We need the sheet for a servo motor's rotor core. The core carries two rows of ten magnets each, and the rows must stand 3° apart round the shaft to calm the cogging. Each row sits on its own 25 mm long pack, and I want both packs made from the same sheet.

The shaft seat is 22.04 mm in diameter with a single straight keyway, 4 mm wide, its floor 9.6 mm from the axis. Packs slide on from one end. The magnets are flat underneath, 9.7 mm wide and 3.2 mm thick in the middle; their crowns must lie 19.7 mm from the axis. They need spacing evenly while their adhesive sets.

Peak torque is 6 N m. Packs should leave the press ready to handle, with no welding. About 980,000 sheets a year; a separate sheet starts each pack.

The trick is in the tongue. I put it 1.5° to one side of a magnet rib. Turn one pack over and the offset changes sign, so the two rows stand 3° apart on one straight keyway. The tongue is 3.95 mm wide, and its tip stays 0.2 mm off the keyway's floor.

The sheet is 0.5 mm M400-50A, blanked in a progressive die. Outside are ten flats 16.5 mm from the axis, which puts the magnets' crowns at 19.7. A rib at each corner, 0.8 mm wide and 0.5 mm high, leaves 9.9 mm between neighbours for a 9.7 mm magnet. The 22.08 mm bore slides on with 0.04 mm of play, which adhesive can fill.

Five half-sheared dimples, 1.5 mm across and 0.25 mm deep, lock the sheets together. Each peg is 0.02 mm over its pit. They lie under the middle of flats, with about 2 mm of steel on either side.

The model, in CadQuery:

```python
"""Rotor lamination. Five half-sheared dimples: the die presses their pegs into the pits of the sheet before."""

from math import cos, hypot, radians, sin
import cadquery as cq

SHEET = 0.5
POLES = 10
ROW_OFFSET = 3
CORE_FLAT, CORE_RIB_W, CORE_RIB_H = 16.5, 0.8, 0.5
CORE_BORE = 22.08
TONGUE_W = 3.95
TONGUE_TIP = 9.8
TONGUE_ANGLE = 90 + ROW_OFFSET / 2
DIMPLES, DIMPLE_CIRCLE_R, DIMPLE_D, DIMPLE_H, DIMPLE_GRIP = 5, 13.8, 1.5, 0.25, 0.02


def polar(r, angle):
    return r * cos(radians(angle)), r * sin(radians(angle))


def swung(point, angle):
    (x, y), (c, s) = point, polar(1, angle)
    return x * c - y * s, x * s + y * c


def core_corners():
    """Ten flats for the magnets, with a rib at each corner that spaces them."""
    half = 180 / POLES
    root = (CORE_FLAT - CORE_RIB_W / 2 * sin(radians(half))) / cos(radians(half))
    rib = [(root, -CORE_RIB_W / 2), (root + CORE_RIB_H, -CORE_RIB_W / 2), (root + CORE_RIB_H, CORE_RIB_W / 2), (root, CORE_RIB_W / 2)]
    return [swung(p, half * (2 * pole + 1)) for pole in range(POLES) for p in rib]


def core_bore():
    tongue = (
        cq.Workplane("XY")
        .rect(TONGUE_W, TONGUE_W)
        .extrude(SHEET)
        .edges("|Z")
        .fillet(SHEET / 2)
        .translate((TONGUE_TIP + TONGUE_W / 2, 0, 0))
        .rotate((0, 0, 0), (0, 0, 1), TONGUE_ANGLE)
    )
    return cq.Workplane("XY").circle(CORE_BORE / 2).extrude(SHEET).cut(tongue)


def rotor_sheet():
    flats_corner_r = CORE_FLAT / cos(radians(180 / POLES))
    return (
        cq.Workplane("XY")
        .polyline(core_corners())
        .close()
        .extrude(SHEET)
        .edges("|Z")
        .filter(lambda e: hypot(e.Center().x, e.Center().y) > flats_corner_r)
        .fillet(SHEET / 2)
        .cut(core_bore())
    )


def dimples(diameter, z):
    return (
        cq.Workplane("XY", origin=(0, 0, z))
        .polarArray(DIMPLE_CIRCLE_R, 0, 360, DIMPLES)
        .circle(diameter / 2)
        .extrude(DIMPLE_H)
    )


result = (
    rotor_sheet()
    .cut(dimples(DIMPLE_D, 0))
    .union(dimples(DIMPLE_D + DIMPLE_GRIP, SHEET))
)
```
